Seal the joint between a caravan mover's extruded body and the moulded cap on each end. Heights are from the cap's lower edge, widths from the centreline.

- The body's walls end 57 mm out and are 2.5 mm thick low down, 6 mm higher up. Its roof lies between 119 and 123 mm.
- The cap reaches 57.5 mm out. Above 108 mm it widens to 96.3 mm, to follow the body's wings up to 136.3 mm.
- Above the roof, a channel 87 mm wide must stay open.
- Four screws pass at 49.5 mm out, 8 mm up, and at 51.5 mm out, 121 mm up. Round each, a 7.2 mm stop on the cap sets the closed gap at 1.2 mm.
- Splash and dust protection to IP54, outdoors, through repeated opening at a depot.
- Two per machine, 3,000 a year.

Since the cap's stops fix the gap at 1.2 mm, the sheet's thickness decides the squeeze. A 1.5 mm sheet is pressed by 20%, enough to follow a sawn aluminium edge without bowing a plastic cap. EPDM stands sun, water and repeated opening.

A flat ring suits a steel-rule die, which is cheap at 3,000 a year. The band is 6.5 mm wide along the sides and floor, so it covers the 2.5 mm wall with 0.5 mm to spare outside and 3.5 mm inside. Under the open channel it narrows to 5.5 mm, over the 4 mm roof.

At the screws the band grows to a 15 mm round with a 7.6 mm hole. That clears the stop, keeps rubber all round it, and places the gasket during fitting. The sheet runs on over the ends of the wings, closing the gap there too.

CAD program (FreeCAD, mm):

```python
"""Cap gasket.

x is across and y is up; heights are counted from 38 mm below the cap's lower edge.
"""

import math
import FreeCAD as App
import Part
from FreeCAD import Vector

SIDES = (-1, 1)  # left, right
BODY_Y = 57
FLOOR_Z = 38.5
ROOF_Z = 161
DECK_Z = 173
WING_FROM = 45
WING_Y = 95
WING_R = 71
PORTS = ((51.5, 159), (49.5, 46))  # the screw ports, across and up
GASKET_T = 1.5
GASKET_W = 6.5
CAP_PROUD = 0.5
CAP_WING_Z = 146
CAP_WING_PROUD = 1.3
PANEL_W = 85


def span(x0, x1, y0, y1):
    """A block between these edges, as thick as the gasket."""
    return Part.makeBox(x1 - x0, y1 - y0, GASKET_T, Vector(x0, y0, 0))


WING_CENTRE = (WING_FROM, DECK_Z - WING_R)
BOTH_PORTS = [(side * y, z) for y, z in PORTS for side in SIDES]


def cap_outline(inset):
    """The cap's back face, drawn in by this much: x across, y up."""
    side, tip, top = BODY_Y + CAP_PROUD - inset, WING_Y + CAP_WING_PROUD - inset, DECK_Z + CAP_WING_PROUD - inset
    radius, bottom, under = WING_R + CAP_WING_PROUD - inset, FLOOR_Z - CAP_PROUD + inset, CAP_WING_Z + inset
    edge = (tip, WING_CENTRE[1] + math.sqrt(radius ** 2 - (tip - WING_FROM) ** 2))
    middle = (math.acos((tip - WING_FROM) / radius) + math.pi / 2) / 2
    on_arc = (WING_CENTRE[0] + radius * math.cos(middle), WING_CENTRE[1] + radius * math.sin(middle))
    corner = 6 - inset
    bulge = corner * (1 - math.sqrt(0.5))

    flanks = []
    for s in SIDES:
        flank = [Part.Arc(
            Vector(s * (side - corner), bottom, 0),
            Vector(s * (side - bulge), bottom + bulge, 0),
            Vector(s * side, bottom + corner, 0),
        ).toShape()]
        points = [(side, bottom + corner), (side, under), (tip, under), edge]
        for (x0, y0), (x1, y1) in zip(points, points[1:]):
            flank.append(Part.LineSegment(Vector(s * x0, y0, 0), Vector(s * x1, y1, 0)).toShape())
        flank.append(Part.Arc(
            Vector(s * edge[0], edge[1], 0),
            Vector(s * on_arc[0], on_arc[1], 0),
            Vector(s * WING_FROM, top, 0),
        ).toShape())
        flanks.append(flank)

    left, right = flanks
    lower = Part.LineSegment(Vector(corner - side, bottom, 0), Vector(side - corner, bottom, 0)).toShape()
    upper = Part.LineSegment(Vector(WING_FROM, top, 0), Vector(-WING_FROM, top, 0)).toShape()
    return Part.Face(Part.Wire([lower] + right + [upper] + left[::-1]))


outline, inner = cap_outline(0), BODY_Y + CAP_PROUD - GASKET_W
gasket = outline.extrude(Vector(0, 0, GASKET_T))
gasket = gasket.cut(span(-PANEL_W / 2 - 1, PANEL_W / 2 + 1, ROOF_Z, DECK_Z + 10))

window = span(-inner, inner, FLOOR_Z - CAP_PROUD + GASKET_W, ROOF_Z - GASKET_W + 1)
for x, y in BOTH_PORTS:
    window = window.cut(Part.makeCylinder(7.5, GASKET_T, Vector(x, y, 0)))
gasket = gasket.cut(window)

for x, y in BOTH_PORTS:
    gasket = gasket.cut(Part.makeCylinder(3.8, GASKET_T, Vector(x, y, 0)))

result = gasket.removeSplitter()
Part.show(result)
```
